In a softener's valve, a small poppet opens the brine line when a cam pushes it. Design its moving part. Distances run outward from the sleeve's inner face.

- Seat: a cone in that face, 8.2 mm wide down to 0.4 mm depth, then narrowing to 5.6 mm at 1.7 mm depth. A 3 x 2 O-ring on the moving part closes it.
- Sleeve: 5.5 mm bore to 18 mm, then 4.2 mm; a 4 x 1.5 O-ring at 35 mm.
- Spring: 8 mm across, standing at 44 mm; it pushes outward on the part at 65.2 mm with 9 to 12 N.
- Cam: at rest its face is at 77 mm; its lobes come 2.8 mm nearer. Lift wanted: 1.5 to 2.5 mm.
- Water at 6.9 bar presses it shut, and must not leave the seat's ring behind.
- It is pushed in from the inner side, through the fitted O-ring.
- 20,000 a year, in brine.

Brine and a rubbing cam call for stainless steel 316. Headed from 4 mm wire it wastes little metal, and only the grooves are turned.

An 8.8 mm head covers the 8.2 mm seat. The seat's ring lies in a groove 2 mm wide, between the head and a 5.2 mm collar. Pressure holds the ring on its cone, so the collar has to pull it off. The tip stands at 76.2 mm, which leaves 0.8 mm to the resting cam and gives 2.8 − 0.8 = 2.0 mm of lift.

A clip at 66 mm takes the spring through an M4 washer 0.8 mm thick, because the 7 mm clip is narrower than the 8 mm spring. The clip's groove would nick the sleeve's O-ring as the stem goes in, so the flank nearer the head is a 20° cone, blended with a 1 mm radius. The outer flank stays square, because the spring presses the clip against it. The tip is a half ball of 2 mm radius, which enters the O-ring and meets the cam without an edge.

The part in FreeCAD (millimetres):

```python
"""Brine stem. The clip bears on its groove's square flank; the other flank is a lead-in for the O-rings that pass over it."""

import math
import FreeCAD as App
import Part
from FreeCAD import Vector

LEAD_IN = 20
SLEEVE_Y = 42
PISTON_ENDS = (-39.5, 45)
ROD_PIN = 53
CRANK = 12
LINK = 34
BACKWASH = -8
PIN_Y = PISTON_ENDS[1] + ROD_PIN
DRUM_Y = PIN_Y + BACKWASH + LINK + CRANK
CAM_R = 17
STEM_GAP = 0.8
STEM_D, STEM_HEAD, STEM_HEAD_T, STEM_TIP, STEM_CLIP = 4, 8.8, 2, DRUM_Y - CAM_R - STEM_GAP, 108
STEM_COLLAR, STEM_COLLAR_END = 5.2, 2.6  # it pulls the seat's O-ring off its seat against the line's pressure
STEM_BLEND = 1  # radius at the top of the cone that leads the stem's O-ring out of the clip's groove


def slope(length, degrees):
    return length * math.tan(math.radians(degrees))


STEM_L = STEM_TIP - SLEEVE_Y
STEM_GROOVES = ((3.2, 0, 2), (3.2, STEM_CLIP - SLEEVE_Y, 0.65))  # diameter, start and width: for the seat's O-ring, and for an E-clip DIN 6799
STEM_LEAD = slope((STEM_D - STEM_GROOVES[1][0]) / 2, 90 - LEAD_IN)

seat_d, seat_at, seat_w = STEM_GROOVES[0]
clip_d, clip_at, clip_w = STEM_GROOVES[1]
# rows of (diameter, height)
STEM_ROWS = [(0, -STEM_HEAD_T), (STEM_HEAD - 0.6, -STEM_HEAD_T), (STEM_HEAD, 0.3 - STEM_HEAD_T), (STEM_HEAD, seat_at),
             (seat_d, seat_at), (seat_d, seat_at + seat_w), (STEM_COLLAR, seat_at + seat_w), (STEM_COLLAR, STEM_COLLAR_END),
             (STEM_D, STEM_COLLAR_END + 1.2), (STEM_D, clip_at - STEM_LEAD),
             (clip_d, clip_at), (clip_d, clip_at + clip_w), (STEM_D, clip_at + clip_w), (STEM_D, STEM_L - STEM_D / 2)]

tip_r = STEM_D / 2
tip = Vector(0, 0, STEM_L)
points = [Vector(d / 2, 0, z) for d, z in STEM_ROWS]
tip_mid = Vector(tip_r * math.sqrt(0.5), 0, STEM_L - tip_r + tip_r * math.sqrt(0.5))
outline = Part.makePolygon([tip] + points)
dome = Part.Arc(points[-1], tip_mid, tip).toShape()
profile = Part.Face(Part.Wire(outline.Edges + [dome]))
stem = profile.revolve(Vector(0, 0, 0), Vector(0, 0, 1), 360)

blend_edges = [e for e in stem.Edges
               if all(abs(v.Z - (clip_at - STEM_LEAD)) < 1e-4 for v in e.Vertexes)]
stem = stem.makeFillet(STEM_BLEND, blend_edges)

result = stem
Part.show(result)
```
